A partition separates the low-voltage bay of a substation kiosk from its 11 kV switchgear bay. It stops short of the outer wall, since it has to pass the sill and head, and a slot is left beside it. Close that slot.

- Width: 38 mm, from the partition's end flange to the wall's inner face. Both are flat steel.
- The end flange is 30 mm deep and points to the front. The partition's sheet lies at its rear edge, and the closed slot should continue that surface.
- Height: the wall sheet has flanges at top and bottom that project into the slot, 1996 mm apart.
- No gap left in the slot may admit a 12.5 mm probe.
- The joint is permanent and carries no load of its own.
- Indoor air with some condensation. One per kiosk, 60 kiosks a year.

A flat strip in this slot would meet the partition and the wall only with its edges. A U gives it a side against each: the legs lie flat on the partition's flange and on the wall, where they can be welded.

It is cut from 2 mm DC01 and folded twice, then coated with the shell. The back is 38 mm wide and lies level with the partition's sheet. The legs are 30 mm deep, the same as the flange that one of them is welded to, so the edges finish together.

The length is 1992 mm. That leaves 2 mm at each end to get the piece in between the wall's flanges, and a gap of that size is far below the 12.5 mm probe. There are no holes, since nothing passes from one bay to the other here. The end sill below is hollow and still joins the two bays, so it needs a plug of its own.

CAD program (build123d, mm):

```python
"""Partition filler."""

from functools import cache
from build123d import *

WIDTH = 2850
END_X = WIDTH / 2
SKIN_T = 2
CHANNEL_W = 40
FLOOR_X = END_X - CHANNEL_W
REBATE_H = 2000
WALL_FLANGE = 30
ORIGIN = ((0, 0),)
X, Y, Z = Vector(1, 0, 0), Vector(0, 1, 0), Vector(0, 0, 1)


def both(half):
    return (-half, half)


def prism(axis, span, sketch, mode=Mode.ADD, centres=ORIGIN):
    plane, way = {"X": (Plane.YZ, X), "Y": (Plane.XZ, Y), "Z": (Plane.XY, Z)}[axis]
    start = Pos(way * min(span)) * plane.location
    faces = [face.moved(start * Pos(*at)) for face in sketch.faces() for at in centres]
    extrude(faces, max(span) - min(span), dir=way, mode=mode)


def outline(points):
    """A closed sketch through points; a third number rounds that corner."""
    with BuildSketch() as sketch:
        with BuildLine():
            Polyline([p[:2] for p in points], close=True)
        make_face()
        for x, y, r in (p for p in points if len(p) == 3):
            fillet(sketch.vertices().sort_by_distance((x, y, 0))[0], r)
    return sketch.sketch


def folded(points, t, r=None):
    """The section of a strip bent along points, with its metal on the right and inside radius r (t if left out)."""
    r = r or t
    spots = [Vector(*p) for p in points]
    ways = [(b - a).normalized() for a, b in zip(spots, spots[1:])]
    near, far = [], []
    for spot, before, after in zip(spots, [ways[0], *ways], [*ways, ways[-1]]):
        other = spot + (before + after).cross(Z) * (t / (1 + before.dot(after)))
        turn = before.cross(after).Z
        radii = ((), ()) if abs(turn) < 1e-9 else ((r,), (r + t,)) if turn > 0 else ((r + t,), (r,))
        near.append((spot.X, spot.Y, *radii[0]))
        far.append((other.X, other.Y, *radii[1]))
    return outline(near + far[::-1])


def trough(wide, deep, t, r=None):
    """A folded U, its back on the first axis."""
    return folded([(wide / 2, deep), (wide / 2, 0), (-wide / 2, 0), (-wide / 2, deep)], t, r)


FILLER_W = END_X - SKIN_T - FLOOR_X


@cache
def make_partition_filler():
    with BuildPart() as part:
        prism("Y", both(REBATE_H / 2 - 2 * SKIN_T), trough(FILLER_W, WALL_FLANGE, SKIN_T))
    return part.part


result = make_partition_filler()
```
